We need the housing of a small clockwork metronome, 100,000 a year, for indoor use on a table. Datum: middle of the width, floor, and the front face of the 1 mm tempo plate.

- Plate: 26.2 mm wide, from 3.5 to 107.6 mm up, its top arched at 25.6 mm radius, with a notch in the middle of the top, 8 mm wide and down to 104.9 mm. Four 1.7 × 6 mm tapping screws at ±10.4 mm, 6.6 and 102.4 mm up.
- Movement behind it: 12.2 mm left to 7.4 mm right (arbor ends 0.2 mm more), 34.8 mm deep (rivet heads 35.7), top at 84.5 mm. Its feet, out to ±12.8 mm, are clamped to the plate only at 31 to 41 mm up, yet a hand pushes its key at 69 mm.
- Key cup in the right wall, 18 mm behind the datum and 69 mm up: body 24.2 mm, flange 26 × 0.9 mm.
- Pendulum pivot 36 mm up. The bob sweeps a 32.2 mm radius, 3.2 to 10.2 mm in front. The rod, 3 × 0.8 mm, ends at 106.5 mm, its back 5.4 mm in front; hold its tip for carrying.

Outside limits: 125 × 35 mm, and 42 mm behind the datum.

The shape is a deep box, open at the front, with a hole in one side, and at this volume that is an ABS moulding. Walls are 2.2 mm. The sides draft 1° toward the back, so the core leaves through the front; slides form the cup's seat, the tab's hook and the pockets in the underside.

The bob passes only 3.8 mm above the table, so the floor and front foot are scooped to about 33.8 mm radius, 1.6 mm clear of it. The foot runs 8 mm forward under the pendulum.

Screw bosses have 6.5 mm deep pilots of about 1.35 mm, in which the screws cut their threads. Ribs back the plate just above and below pivot height. Because the movement is held so far below its key, a rib round its top at 83.4 mm catches it after 0.3 mm.

At the top a tab stands out through the plate. The rod's tip is sprung back, slides up a ramp behind the tab and drops behind a 0.5 mm lip.

The part in build123d (millimetres):

```python
"""Case."""

from math import radians, tan
from build123d import *

HEIGHT, WIDTH, BACK, WALL, DRAFT = 110, 31, 38.5, 2.2, 1
ARCH_R, ROOF_R, NAPE_R, EDGE_R, BASE_R = 28, 190, 7, 2.8, 1
STEP_Y, STEP_R, RIM_Y, RIM_INSET = 3, 0.6, 0.5, 1.2
FLOOR, SCOOP_R, BELLY_R = 3.3, 33.7, 34.9
FOOT_Z, FOOT_W, FOOT_Y, SOLE_W, SOLE_Y = 1.8, 24, -8, 21, -6.2
TAB_W, TAB_Y, TAB_Z, TAB_H = 7, -3.3, 105.2, 3
PARK_Y, PARK_LIP, PARK_FLANK = -2.3, 0.5, 60  # the tab is a hook, behind whose lip the rod's tip is parked
SCREW_X, SCREW_ZS = 10.4, (6.6, 102.4)
BOSS_D, PILOT_D, PILOT_DEPTH, RIB = 3.5, 1.35, 6.5, 1.2
DISH_D = 26
REST_X, REST_ZS = 11.6, (29, 43)  # ribs that back the plate above and below the movement's feet
CRADLE_Y, CRADLE_Z, CRADLE_PLAY = 8, 83.4, 0.3  # rib round the frame's top, which takes a hand's force on the key
DISH_SEAT_D = 24.4
DISH_FLANGE = 0.9
PLATE_T = 1
PIVOT_Z = 36
ROD_W = 3
KEY_Y = 18
KEY_Z = 69
PLAY = 0.1
SHEET = 0.8
WEB_Y = 34
LIMB_XS = (-11.4, 6.6)
SLOPE = tan(radians(DRAFT))
SCREWS = [(s * SCREW_X, z) for s in (-1, 1) for z in SCREW_ZS]
UP = (Align.CENTER, Align.CENTER, Align.MIN)
DOWN = (Align.CENTER, Align.CENTER, Align.MAX)
CUT = Mode.SUBTRACT


def front(y):
    """An upright plane at depth y that faces the player."""
    return Plane.XZ.offset(-y)


def arched(inset, bottom, corner):
    """The case's outline from the front, inset from its sides and roof."""
    with BuildSketch(mode=Mode.PRIVATE) as outline:
        with Locations((0, HEIGHT - ARCH_R)):
            Circle(ARCH_R - inset)
        with Locations((0, bottom)):
            Rectangle(WIDTH, HEIGHT - ARCH_R - bottom, align=(Align.CENTER, Align.MIN))
        Rectangle(WIDTH - 2 * inset, 3 * HEIGHT, mode=Mode.INTERSECT)
        fillet([v for v in outline.vertices() if abs(v.X) > 1], corner)
    return outline.sketch


def case_body(inset, floor):
    """The case's outside, or with an inset its room: it narrows and falls toward the back."""
    half = lambda y: WIDTH / 2 - inset - (y - STEP_Y) * SLOPE
    with BuildPart(mode=Mode.PRIVATE) as body:
        with BuildSketch(Plane.XZ):
            with Locations((0, HEIGHT - ARCH_R)):
                Circle(ARCH_R - inset)
                Rectangle(WIDTH + 2, HEIGHT, align=(Align.CENTER, Align.MAX))
        revolve(axis=Axis((0, 0, HEIGHT - ROOF_R), (-1, 0, 0)), revolution_arc=30)
        with BuildSketch():
            Polygon(*[(s * half(y), y) for s, y in ((-1, STEP_Y), (1, STEP_Y), (1, BACK - inset), (-1, BACK - inset))], align=None)
        extrude(amount=2 * HEIGHT, both=True, mode=Mode.INTERSECT)
        with BuildSketch(Plane.YZ):
            Polygon((0, floor(0)), (2 * BACK, floor(2 * BACK)), (2 * BACK, 2 * HEIGHT), (0, 2 * HEIGHT), align=None)
        extrude(amount=WIDTH, both=True, mode=Mode.INTERSECT)
        fillet(body.faces().sort_by(Axis.Y)[-1].edges().sort_by(Axis.Z)[-1], NAPE_R - inset)
        sides = body.faces().filter_by(GeomType.PLANE).filter_by(lambda f: abs(f.normal_at().X) > 0.9)
        fillet([e for e in sides.edges() if e.center().Y > STEP_Y + 1 and e.center().Z > 2 * FLOOR], EDGE_R - inset)
    return body.part


def dish_seat():
    """The dish lies flush in the drafted right wall."""
    return Pos(WIDTH / 2 - (KEY_Y - STEP_Y) * SLOPE, KEY_Y, KEY_Z) * Rot(0, 0, DRAFT) * Location(Plane.YZ)


def underside_pockets():
    """They core out the lower screw bosses."""
    with BuildPart(mode=Mode.PRIVATE) as pockets:
        for start, depth in ((STEP_Y + 1.5, SCREW_ZS[0] - 2.2), (PILOT_DEPTH + 2.5, SCREW_ZS[0])):
            with BuildSketch():
                with Locations((0, BACK - 3)), GridLocations(2 * SCREW_X + 2.4, 1, 2, 1):
                    RectangleRounded(3, BACK - 3 - start, 1, align=(Align.CENTER, Align.MAX))
            extrude(amount=depth, taper=2)
    return pockets.part


def parking_gap():
    """Sprung back and slid in from the left, the rod's tip climbs a ramp and drops behind the lip."""
    side, crest = ROD_W / 2 + PLAY, PARK_Y + PARK_LIP
    flank = side + PARK_LIP / tan(radians(PARK_FLANK))
    with BuildPart(mode=Mode.PRIVATE) as gap:
        with BuildSketch(Plane.XY.offset(TAB_Z - 1)):
            Polygon((side, 0), (-TAB_W / 2 - 0.5, 0), (-TAB_W / 2 - 0.5, crest - 0.7), (-flank - 0.3, crest), (-flank, crest), (-side, PARK_Y), (side, PARK_Y), align=None)
        extrude(amount=HEIGHT / 4)
    return gap.part


floor = lambda y: FLOOR + (y - STEP_Y) * SLOPE
with BuildPart() as room:
    add(case_body(WALL, floor))
    extrude(room.faces().sort_by(Axis.Y)[0], STEP_Y)
    with BuildSketch(Plane.YZ):
        Polygon((FOOT_Y, floor(FOOT_Y)), (STEP_Y, FLOOR), (STEP_Y, 2 * FLOOR), (FOOT_Y, 2 * FLOOR), align=None)
    extrude(amount=WIDTH / 2 - WALL, both=True)
    with Locations(front(BACK - WALL) * Pos(0, PIVOT_Z)):  # the scoop that clears the bob
        scoop = Cone(SCOOP_R - (BACK - WALL) * SLOPE, SCOOP_R + (1 - FOOT_Y) * SLOPE, BACK - WALL + 1 - FOOT_Y, align=UP, mode=Mode.PRIVATE)
    add(scoop & Box(WIDTH - 4 * WALL, 3 * BACK, 4 * FLOOR, mode=Mode.PRIVATE))
with BuildPart() as case:
    add(case_body(0, lambda y: 0))
    fillet([e for e in case.edges().group_by(Axis.Z)[0] if e.center().Y > STEP_Y + 1], BASE_R)
    fillet(case.faces().sort_by(Axis.Y)[0].edges(), STEP_R)
    with BuildSketch(front(STEP_Y)):
        add(arched(RIM_INSET, FOOT_Z, BASE_R))
    extrude(amount=STEP_Y - RIM_Y)
    half = WIDTH / 2 - WALL
    with BuildSketch(Plane.XY.offset(FOOT_Z)) as foot:
        Polygon((-FOOT_W / 2, FOOT_Y), (FOOT_W / 2, FOOT_Y), (half, RIM_Y), (-half, RIM_Y), align=None)
        fillet(foot.vertices().group_by(Axis.Y)[0], 2)
    extrude(amount=FLOOR - FOOT_Z)
    with BuildSketch(front(RIM_Y)):
        with Locations((0, PIVOT_Z)):
            Circle(BELLY_R)
        Rectangle(WIDTH, 2 * FOOT_Z, mode=Mode.INTERSECT)
    extrude(amount=RIM_Y - FOOT_Y)
    with BuildSketch() as sole:
        Polygon((-SOLE_W / 2, SOLE_Y), (SOLE_W / 2, SOLE_Y), (FOOT_W / 2, STEP_Y + 1), (-FOOT_W / 2, STEP_Y + 1), align=None)
        fillet(sole.vertices().group_by(Axis.Y)[0], 1.5)
    extrude(amount=FOOT_Z)
    add(room.part, mode=CUT)
    # Screw bosses (blocks in the lower corners, posts tied to the side walls above), the plate's rests and the frame's cradle
    with BuildPart(mode=Mode.PRIVATE) as inside:
        with BuildSketch(front(PLATE_T)):
            with Locations((SCREW_X - BOSS_D / 2, SCREW_ZS[0] + BOSS_D / 2)):
                RectangleRounded(2 * BOSS_D, 3 * BOSS_D, BOSS_D / 2, align=(Align.MIN, Align.MAX))
            with Locations((SCREW_X, SCREW_ZS[1])):
                Circle(BOSS_D / 2)
            with Locations((SCREW_X, SCREW_ZS[1]), *[(REST_X, z) for z in REST_ZS]):
                Rectangle(BOSS_D, RIB, align=(Align.MIN, Align.CENTER))
            mirror(about=Plane.YZ)
        extrude(amount=PLATE_T - BACK, taper=-DRAFT / 2)
        with BuildSketch(front(CRADLE_Y)):
            with Locations((0, CRADLE_Z)):
                Rectangle(WIDTH, RIB)
        extrude(amount=CRADLE_Y - BACK, taper=-DRAFT / 2)
        with BuildSketch(front(WEB_Y + SHEET + CRADLE_PLAY)):
            with Locations((sum(LIMB_XS) / 2, CRADLE_Z)):
                Rectangle(LIMB_XS[1] - LIMB_XS[0] + 2 * (SHEET + CRADLE_PLAY), 3 * RIB)
        extrude(amount=WEB_Y, taper=-DRAFT / 2, mode=CUT)
        with BuildSketch(front(TAB_Y)):  # the tab at the top runs out into the roof
            with Locations((0, TAB_Z + TAB_H / 2)):
                RectangleRounded(TAB_W, TAB_H, 0.4)
        extrude(amount=TAB_Y - BACK, taper=-DRAFT / 2)
        fillet(inside.faces().sort_by(Axis.Y)[0].edges(), 0.35)
        limit = case_body(RIM_INSET + 0.3, lambda y: FOOT_Z + 0.3)
        add(limit + extrude(limit.faces().sort_by(Axis.Y)[0], STEP_Y - TAB_Y, mode=Mode.PRIVATE), mode=Mode.INTERSECT)
    add(inside.part)
    with Locations(front(PLATE_T)), Locations(*SCREWS):
        Cone(PILOT_D / 2 - 0.06, PILOT_D / 2, PILOT_DEPTH, align=DOWN, mode=CUT)
    add(underside_pockets(), mode=CUT)
    add(parking_gap(), mode=CUT)
    with Locations(dish_seat()):
        CounterBoreHole(DISH_SEAT_D / 2, DISH_D / 2 + PLAY, DISH_FLANGE, WALL + 0.5)

result = case.part
```
